A vacuum pump's motor is cooled by water that flows between its stator and its housing. Design the ring that carries the stator core there. Depths are from the housing's open face.

- The steel core is 78.08 mm in diameter and lies at depths of 16 to 52 mm.
- The housing's bore is 88 mm wide to a depth of 49 mm, then 86 mm to a shoulder at 63 mm.
- A can's flange fills the first 1.5 mm. The ring must press on it.
- Water enters at the top and leaves at the bottom, both at a depth of 30 mm: 1 L/min, up to 43 °C and 7 bar. It must not get past either end of the ring.
- Seals must not be cut on the water holes during assembly.
- The motor's peak torque is 3.2 N m. A 4 mm pin in the housing takes it at a depth of 60.8 mm. Seen from the open face, it lies level, 4 mm below the axis, with its tip 40 mm to the right.
- 1,500 a year.

The ring has to pass heat outward, keep water in and hold the core against turning. Aluminium conducts about ten times better than stainless steel, so I turn it from 6061 tube.

It is 61.5 mm long, which fills the bore between shoulder and can flange. The 78 mm bore is shrunk on the core with 0.08 mm of interference. Aluminium outgrows steel by 78 × 11.6 × 10⁻⁶ mm per kelvin, so the grip lasts until both are 88 K warmer.

The waterway is turned down to 83 mm over a length of 37.5 mm. That leaves a 2.5 mm wall over the core and a 2.5 mm gap for the water.

An O-ring of 2 mm cord lies on each side, squeezed by 25%. The inner one sits on an 83 mm groove floor and measures 87 mm, so it passes the holes in the 88 mm bore untouched and seals only in the 86 mm part.

A notch 4.2 mm wide and 4.5 mm deep takes the pin, which carries 3.2 / 0.0415 = 77 N.

The part in CadQuery (millimetres):

```python
"""Motor sleeve. z = 0 is its end on the can's flange, 1.5 mm inside the housing's open face, and z runs inward.
y points up, so that x points left as seen from the open face."""

import cadquery as cq

GAP = 0.1
GROOVES = {2: (2.7, 1.5), 2.5: (3.3, 1.9), 3: (4, 2.3)}  # cord: width and depth
PIN_D = 4
JACKET_D, JACKET_L, CAN_FLANGE = 88, 61.5, 1.5
JACKET_END_D = 86
CORE_D = 78
STATOR_PIN = (2.2 - CAN_FLANGE - JACKET_L, -4)
STATOR_NOTCH = 4.5


def ring(outer_d, inner_d, start, end):
    return cq.Workplane("XY", origin=(0, 0, start)).circle(outer_d / 2).circle(inner_d / 2).extrude(end - start)


JACKET_SEALS = [(JACKET_D, 8), (JACKET_END_D, JACKET_L - 8)]  # the bore that each seals in, and its place
WATERWAY, WATERWAY_D = (12, JACKET_L - 12), JACKET_D - 5
SLEEVE_NOTCH = (-JACKET_D / 2 - 1, 2 - CORE_D / 2)  # x of the slot's end centres
SLEEVE_NOTCH_W = PIN_D + 2 * GAP

(r, end), bore, (wide, deep), step = (d / 2 - 0.04 for d, _ in JACKET_SEALS), CORE_D / 2, GROOVES[2], sum(WATERWAY) / 2

sleeve = (
    cq.Workplane("XZ")
    .polyline([
        (bore, 0), (r, 0), (r, step), (end, step), (end, JACKET_L - 1.5),
        (end - 0.5, JACKET_L), (bore + 0.5, JACKET_L), (bore, JACKET_L - 1.5),
    ])
    .close()
    .revolve(360, (0, 0, 0), (0, 1, 0))
)
for d, z in JACKET_SEALS:
    sleeve = sleeve.cut(ring(JACKET_D, d - 2 * deep, z - wide / 2, z + wide / 2))
sleeve = sleeve.cut(ring(JACKET_D, WATERWAY_D, *WATERWAY))

notch = (
    cq.Workplane("XY", origin=(sum(SLEEVE_NOTCH) / 2, STATOR_PIN[1], JACKET_L - STATOR_NOTCH))
    .slot2D(SLEEVE_NOTCH[1] - SLEEVE_NOTCH[0] + SLEEVE_NOTCH_W, SLEEVE_NOTCH_W)
    .extrude(STATOR_NOTCH)
)
sleeve = sleeve.cut(notch)

result = sleeve
```
